- Sits on either side of a transformer's lead lug, between the lug and a nut, and passes 625 A from one to the other.
- Everything is centred on a stud of 19.05 mm, thread 3/4-10.
- Lug: flat copper, with a hole of 20 to 21 mm.
- Nuts: brass, 28.6 mm across flats, with a round bearing face of 27.5 mm.
- The lug comes off for service, so the piece must slide freely along the thread.
- Immersed in transformer oil up to 95 °C.
- 40,000 a year, two in each bushing.

The lug's hole is so wide that a bare nut face would touch only 247 mm² of it, at 2.5 A/mm². A 37 mm washer raises the contact with the lug to 730 mm², or 0.86 A/mm² even if one side carried everything. Washer and nut still meet on about 250 mm². The washer also stops the nut from scoring the lug.

Brass C260 conducts well enough over so short a path, and matches the nuts. At 40,000 a year a compound die pays: it pierces and blanks the ring from strip in one stroke, and tumbling removes the burr that would hold the faces apart.

The thickness is a stock gauge, 1.9 mm. The bore is 21 mm, about 2 mm over the thread, so the washer slides off by hand.

The model, in CadQuery:

```python
"""Lead washer."""

import cadquery as cq

LEAD_WASHER = 37, 21, 1.9  # stock gauge for 2 mm


def flat_ring(outside, bore, thickness):
    return (
        cq.Workplane("XY")
        .circle(outside / 2)
        .circle(bore / 2)
        .extrude(thickness)
    )


result = flat_ring(*LEAD_WASHER)
```
